A patient walking in a training machine leans on a ball-shaped grip at the left. This part carries that grip from a pivot behind it. Origin on the pivot, in mm.

- Pivot: an 8 mm shoulder screw, lying crosswise.
- In use it rests in a slot 26 wide for a round section, supported from below between 22 and 60 ahead of the pivot. It folds up by 107°; the slot leaves 20 behind the pivot for its root, and is open below there so that the root can swing down.
- A steel locking plate is welded to its inner side at the pivot.
- Grip centre: 525 ahead, 148 above, 137 toward the patient. The grip's socket has a 25.7 bore and ends 8 beyond that centre.
- The patient's forearm and knee need the first 330 ahead of the pivot kept low and straight.
- A 3 mm lead must run hidden from grip to pivot.
- Load: 300 N down on the grip.
- 60 a year.

A tube carries the load and hides the lead in one piece. The slot and the grip's socket suit 25.4 mm; the wall is 2.5 mm, which leaves a 20.4 mm bore for the lead.

The bar bends most at the slot's front edge: 300 N × (525 - 60) mm = 139.5 N m. Over 939 mm³ that is 149 MPa, or 153 with the twist from the grip's inward offset, less than half of the 355 MPa at which S355 yields. The steel also welds well to the locking plate.

One bend is enough. The tube runs straight forward, then turns up and inward toward the grip with a 63.5 mm centre-line radius, about 2.5 times its diameter. It ends 8 mm past the grip's centre, so the socket is held on both sides of the hand's push.

The pivot hole is 8.2 mm and crosses at mid-height, away from the most stressed fibres. Only 14 mm of tube lies behind it, so the root swings clear when the bar is folded.

CAD program (CadQuery, mm):

```python
"""Left handlebar."""

import math

import cadquery as cq

INCH = 25.4
HANDLE_D, HANDLE_WALL, HANDLE_BEND = INCH, 2.5, 2.5 * INCH
BAR_X = 300
BAR_Z = 1020
BAR_PIVOT_Y = 140
BAR_TAIL = 14
BAR_CORNER_Y = -255
BALL = cq.Vector(163, -385, 1168)
BALL_SOCKET = 8


def bent_tube(corners):
    start, corner, end = corners
    along, away = (corner - start).normalized(), (end - corner).normalized()
    setback = HANDLE_BEND * math.tan(along.getAngle(away) / 2)
    bend_start, bend_end = corner - along * setback, corner + away * setback
    path = cq.Wire.assembleEdges([
        cq.Edge.makeLine(start, bend_start),
        cq.Edge.makeTangentArc(bend_start, along, bend_end),
        cq.Edge.makeLine(bend_end, end),
    ])
    return (
        cq.Workplane("XZ", origin=start.toTuple())
        .circle(HANDLE_D / 2)
        .circle(HANDLE_D / 2 - HANDLE_WALL)
        .sweep(path)
    )


PIVOT_D = 8


def bar_path(side):
    """About the pivot: tail, corner, and the end inside the ball."""
    corner = cq.Vector(0, BAR_CORNER_Y - BAR_PIVOT_Y, 0)
    ball = cq.Vector(side * (BALL.x - BAR_X), BALL.y - BAR_PIVOT_Y, BALL.z - BAR_Z)
    return [cq.Vector(0, BAR_TAIL, 0), corner, ball + (ball - corner).normalized() * BALL_SOCKET]


side = 1

pivot_hole = cq.Workplane("YZ").circle((PIVOT_D + 0.2) / 2).extrude(HANDLE_D, both=True)
result = bent_tube(bar_path(side)).cut(pivot_hole)
```
